- Hinged cover that keeps wind of 10 m/s off an electric arc between two fibre ends.
- Datum: the arc; x along the fibre, y rear, z up.
- Deck at z -6. A wall on it, 2.8 high, reaches x ±51 and y 24.1.
- Hinge pin 3.95 at y -38, z 1.5. Fixed lugs of radius 5 fill |x| under 3.4 and 20.8 to 26.5. Opens 105°, onto a fixed shoulder between the lugs.
- The fibre leaves over blocks at |x| 52.3 to 55.8, 18 wide, top z -1. Foam pads 4 x 9 x 3 close on anvils at |x| 49.3, z -0.1.
- Steel keepers, top z -4, at (±45.5, 18.6), for 5 x 3 magnets.
- Carries a lamp board 32 x 27, underside z 10, screws at x ±12.5, and two sprung fingers at x ±5.5.
- Parts below reach z 4.9.
- 1,500 a year.

Wind gets in at the rim and where the fibre leaves, so those come first. The rim stops 0.2 above the deck and overlaps the wall by 2.6 mm, with about 0.5 between them at the sides. At the outlets, ribs seat the foam at z 2. That leaves 2.1 mm for a 3 mm pad, a squeeze of 30%.

It is one PC-ABS moulding with 2 mm walls. The wings step up toward a middle hood that holds the lamp board and the fingers' springs on bosses. Magnet pockets stop 0.2 above the keepers, and two feet 0.2 high under the rim's rear corners hold that gap, so that the magnets pull without touching. Without the feet, the magnets would draw the rear rim down onto the deck, which would leave only about 0.02 mm over the keepers.

The knuckles fill the spaces between the lugs. Slides core their 4.2 mm bore from both sides, and a flat heel under them meets the shoulder at 105°. The designer of the lugs is asked to run the shoulder on each side the full 17.4 mm from lug to lug: at 9.4 mm it lets wind in under the knuckles, through four gaps about 4 wide and 1.8 high. The heel is as long as the knuckle, so it suits the longer shoulder, and a slit of about 0.4 is left between knuckle and shoulder when the cover is shut. At the rear a lip 50 mm wide stands out 5 mm for a finger. The surfaces under it lean 3° where the mould shuts on itself.

The model, in CadQuery:

```python
"""Wind cover. The arc is at (0, -4, 113)."""

from math import cos, radians, sin, tan
import cadquery as cq

SIDES = (1, -1)  # right, left
DRAFT = 0.7
SHUT_OFF = 3
WALL = 2
HALF = 61
DECK_Z = 107
HINGE_Y, HINGE_Z, HINGE_R, HINGE_PIN = -42, 114.5, 5, 4
LUG_X = (20.8, 26.5)
MID_LUG = 3.4
COVER_Z, COVER_Y, COVER_OPEN = DECK_Z + 0.2, (-21, 22.5), 105
COVER_STEPS = [(53.5, 117.8, 125, 118.5), (42, 120.5, 128, 122), (35.5, 125.3, 130.6, 126)]  # half width; height at front, crown, rear
ROOF_AT, ROOF_SLOPE, LIP_Y = (-19.5, 130.2), 6, 27.5
LIP_STEP, LIP_HALF, LIP_T = (16, 0.4), 24.9, 2.2
INLET_HALF = 9
INLET_Z = 112
FOAM = (4, 9, 3)
FOAM_X = 49.3
SEAL_SEAT = 115
COVER_MAGNETS = [(45.5, 14.6), (-45.5, 14.6)]
MAGNET = (5, 3)
LAMP_Z, LAMP_BOARD, LAMP_SCREW_X, PRESSER_X, SLEEVE_TOP = 123, (32, 27, 1), 12.5, 5.5, 129.7
FIBRE_Y, FIBRE_Z = -4, 113


def pad(x0, x1, y0, y1, z0, z1, r=0, draft=0):
    """A block that narrows by the draft from z0 toward z1."""
    plan = cq.Sketch().rect(abs(x1 - x0), abs(y1 - y0))
    if r:
        plan = plan.vertices().fillet(r)
    return cq.Workplane("XY", origin=((x0 + x1) / 2, (y0 + y1) / 2, z0)).placeSketch(plan).extrude(z1 - z0, taper=draft)


def rib(x0, x1, y0, y1, z0, z1, draft):
    """A sharp-edged block that widens by the draft from z0 toward z1."""
    width, depth, grow = abs(x1 - x0), abs(y1 - y0), 2 * (z1 - z0) * tan(radians(draft))
    return (
        cq.Workplane("XY", origin=((x0 + x1) / 2, (y0 + y1) / 2, z0))
        .rect(width, depth)
        .workplane(offset=z1 - z0)
        .rect(width + grow, depth + grow)
        .loft(ruled=True)
    )


def posts(points, d, z0, z1, draft=0):
    """Round bosses or holes, d across at z0."""
    height = z1 - z0
    end = d / 2 - height * tan(radians(draft))
    places = [cq.Vector(x, y, z0) for x, y in points]
    if draft:
        pegs = [cq.Solid.makeCone(d / 2, end, height, at) for at in places]
    else:
        pegs = [cq.Solid.makeCylinder(d / 2, height, at) for at in places]
    return cq.Workplane(obj=cq.Compound.makeCompound(pegs))


def rod(d):
    """A round bar along the hinge axis."""
    return cq.Workplane("YZ", origin=(-HALF, HINGE_Y, HINGE_Z)).circle(d / 2).extrude(2 * HALF)


def drawn(wire, plane, length, draft=0):
    """A flat outline, laid on the plane and extruded."""
    return cq.Workplane(plane).add(wire.moved(plane.location)).toPending().extrude(length, taper=draft)


def across(profile, x0, x1):
    """A profile in y and z, drawn along x."""
    return drawn(profile, cq.Plane.YZ((x0, 0, 0)), x1 - x0)


def upright(plan, z0, z1, draft=0):
    return drawn(plan, cq.Plane.XY((0, 0, z0)), z1 - z0, draft)


def outline(*corners):
    """A flat wire through corners (u, v) or (u, v, radius); (u, v, "arc") lies on an arc between its neighbours."""
    edges = []
    for a, b, c in zip(corners, corners[1:] + corners[:1], corners[2:] + corners[:2]):
        if "arc" in b:
            edges.append(cq.Edge.makeThreePointArc(cq.Vector(*a[:2]), cq.Vector(*b[:2]), cq.Vector(*c[:2])))
        elif "arc" not in a:
            edges.append(cq.Edge.makeLine(cq.Vector(*a[:2]), cq.Vector(*b[:2])))
    face = cq.Face.makeFromWires(cq.Wire.assembleEdges(edges))
    for u, v, r in (c for c in corners if len(c) == 3 and "arc" not in c):
        corner = min(face.Vertices(), key=lambda vertex: (vertex.Center() - cq.Vector(u, v)).Length)
        face = face.fillet2D(r, [corner])
    return face.outerWire()


def both_sides(*corners):
    """An outline that is symmetric about u = 0, from its right half."""
    return outline(*corners, *[(-c[0], *c[1:]) for c in corners[::-1] if c[0]])


def shrunk(wire, inset):
    return wire.offset2D(-inset, "intersection")[0] if inset else wire


def polar(centre, r, angle):
    return centre[0] + r * cos(radians(angle)), centre[1] + r * sin(radians(angle))


def roof(y):
    return ROOF_AT[1] + (y - ROOF_AT[0]) * tan(radians(ROOF_SLOPE))


def nose_plan(front):
    return both_sides((LUG_X[0] - 0.3, front), (LUG_X[0] - 0.3, -33.5, 4), (27.5, -23.5, 8), (25.5, COVER_Y[1]))


def cover_band(plan, profile, inset):
    """A side profile inside a drafted plan; the inset gives the room under it."""
    return across(shrunk(profile, inset), -HALF, HALF).intersect(upright(shrunk(plan, inset), COVER_Z, roof(LIP_Y), 1))


def cover_body(inset):
    """The stepped wings and the middle hood."""
    (y0, y1), low, r = COVER_Y, COVER_Z - 10, WALL / 2 if inset else 1.2
    body = cq.Workplane()
    for x, front, crown, rear in COVER_STEPS:
        band = cover_band(both_sides((x, y0, 3 + inset / 4), (x, y1 - 0.2, 3 + inset / 4)),
                          outline((y0 - 1, low), (y1 + 1, low), (y1 + 1, rear), ((y0 + y1) / 2, crown, "arc"), (y0 - 1, front)), inset)
        body = body.union(band.faces(">Z").edges().fillet(r))
    hood = cover_band(nose_plan(HINGE_Y + HINGE_R - inset if inset else HINGE_Y - 1.5),
                      outline((HINGE_Y - 2, low), (y1 + 1, low), (y1 + 1, roof(y1 + 1)), (*ROOF_AT, 6), (-24, 128.6, 4), (-33, 121.7, 1.5), (HINGE_Y - 2, HINGE_Z + 4.5)), inset)
    rims = hood.edges().filter(lambda e: e.Length() > 30 and e.Center().z > ROOF_AT[1] - inset and (inset or abs(e.Center().x) > 1))
    return body.union(rims.fillet(r))


def lug_slot():
    pin, r, front, top = (HINGE_Y, HINGE_Z), HINGE_R + 0.4, HINGE_Y - 2 * HINGE_R, HINGE_Z + 8
    y, z = polar(pin, r, 42)  # below this the slot opens into the hollow
    slot = across(outline((front, COVER_Z), (y + 2, COVER_Z), (y + 1.8, z), (y, z), (*polar(pin, r, 50), "arc"), polar(pin, r, 60), (HINGE_Y + r / 2, top), (front, top)), -HALF, HALF)
    return slot.intersect(pad(-MID_LUG - 0.5, MID_LUG + 0.5, front - 1, 0, COVER_Z, top, draft=DRAFT))


def inlet_notch(side):
    half, front = INLET_HALF + 0.6, FIBRE_Y - INLET_HALF - 1.2  # the front edge swings past the inlet block's corner
    return across(outline((front - 0.1, COVER_Z), (FIBRE_Y + half + 0.1, COVER_Z), (FIBRE_Y + half - 0.2, INLET_Z + 0.3), (FIBRE_Y + 2.6, INLET_Z + 0.3), (FIBRE_Y + 2.5, FIBRE_Z),
                          (FIBRE_Y, FIBRE_Z + 2.4, "arc"), (FIBRE_Y - 2.5, FIBRE_Z), (FIBRE_Y - 2.6, INLET_Z + 0.3), (front + 0.2, INLET_Z + 0.3)), side * 51, side * 57)


def under_lip():
    """The room under the finger lip; its sides lean because the mould shuts on them."""
    top = roof(LIP_Y) - LIP_T
    x = LIP_HALF + (top - COVER_Z) * tan(radians(SHUT_OFF))
    return pad(-x, x, COVER_Y[1] - WALL - 0.2, LIP_Y + 30, COVER_Z, top, draft=SHUT_OFF)


def under_heel():
    # The knuckles' heel meets the hinge block's shoulder when the cover is open
    pin, heel, back, core = (HINGE_Y, HINGE_Z), -50 - COVER_OPEN, HINGE_Y + HINGE_R + 0.4, HINGE_R - 1.3
    return across(outline(polar(pin, core, heel), polar(pin, 8, heel), (HINGE_Y - 7, COVER_Z), (back + 0.3, COVER_Z), (back, HINGE_Z - 2.1),
                          polar(pin, core, -35), (HINGE_Y, HINGE_Z - core, "arc")), -2 * HALF, 2 * HALF)


y1 = COVER_Y[1]
cover = cover_body(0)

knuckles = rod(2 * HINGE_R).intersect(upright(nose_plan(HINGE_Y - 2 * HINGE_R), COVER_Z, roof(0), 1))
cover = cover.union(knuckles)

# wedge on the nose
wedge = across(outline((-40, 119), (-30, 121), (-24, 126.5), (-24, 127.6), (-32, 127), (-40, 120.8)), -12, 12)
cover = cover.union(wedge.intersect(upright(both_sides((5, -42), (7.2, -31.5), (11.8, -21)), 119, 130, 10)))

# finger lip
y, up = LIP_STEP
lip = across(outline((y - up, COVER_Z), (y1, COVER_Z), (y1 + 0.3, roof(y1) - LIP_T), (LIP_Y, roof(LIP_Y) - LIP_T), (LIP_Y, roof(LIP_Y) + up, 1), (y + up, roof(y) + up), (y - up, roof(y) - up)), -HALF, HALF)
cover = cover.union(lip.intersect(pad(-LIP_HALF, LIP_HALF, y - 4, LIP_Y, COVER_Z, roof(LIP_Y) + up, draft=0 or 0, r=3)))

# the wall under it
wall = across(outline((y1 - 2, COVER_Z), (y1, COVER_Z), (y1 + 0.3, roof(y1) - LIP_T), (y1 - 2, roof(y1) - LIP_T)), -HALF, HALF)
cover = cover.union(wall.intersect(under_lip()))

for s in SIDES:
    cover = cover.union(pad(s * 52, s * 55.3, FIBRE_Y - 6.3, FIBRE_Y + 6.3, INLET_Z, 121, 1, 2))
cover = cover.cut(cover_body(WALL))
cover = cover.cut(pad(-4, 4, -33, -25, COVER_Z, 124, 1, 1))  # cores the wedge

# bosses and the ribs that carry the seals
pressers = [(s * PRESSER_X, FIBRE_Y) for s in SIDES]
lamp_screws = [(s * LAMP_SCREW_X, FIBRE_Y) for s in SIDES]
bosses = (
    posts(pressers, 6.4, LAMP_Z + LAMP_BOARD[2], roof(0), -DRAFT)
    .union(posts(lamp_screws, 4.4, LAMP_Z + LAMP_BOARD[2], roof(0), -DRAFT))
    .union(posts(COVER_MAGNETS, MAGNET[0] + 2.4, DECK_Z + 2.2, roof(0), -DRAFT))
)
for s in SIDES:
    for y in (FIBRE_Y - 3.5, FIBRE_Y, FIBRE_Y + 3.5):
        bosses = bosses.union(rib(s * (FOAM_X - FOAM[0] / 2), s * 53, y - 0.55, y + 0.55, SEAL_SEAT, roof(0), 0.5))
cover = cover.union(bosses.intersect(cover_body(WALL / 2)))

cover = (
    cover.cut(posts(pressers, 4.3, LAMP_Z + LAMP_BOARD[2], SLEEVE_TOP, 0.5))
    .cut(posts(lamp_screws, 1.8, LAMP_Z + LAMP_BOARD[2], SLEEVE_TOP + 0.4, 0.5))
    .cut(posts(COVER_MAGNETS, MAGNET[0] + 0.1, DECK_Z + 2.2, DECK_Z + 2.2 + MAGNET[1]))
    .cut(posts(COVER_MAGNETS, MAGNET[0] - 1, DECK_Z + 2.2 + MAGNET[1], 119.5, DRAFT))
    .cut(under_heel())
    .cut(rod(HINGE_PIN + 0.2))
    .cut(lug_slot())
)
for s in SIDES:
    cover = cover.cut(inlet_notch(s))
    cover = cover.union(pad(s * 45, s * 50, y1 - 2, y1 - 0.5, DECK_Z, COVER_Z + 1))  # this foot keeps the magnets off their keepers

result = cover
```
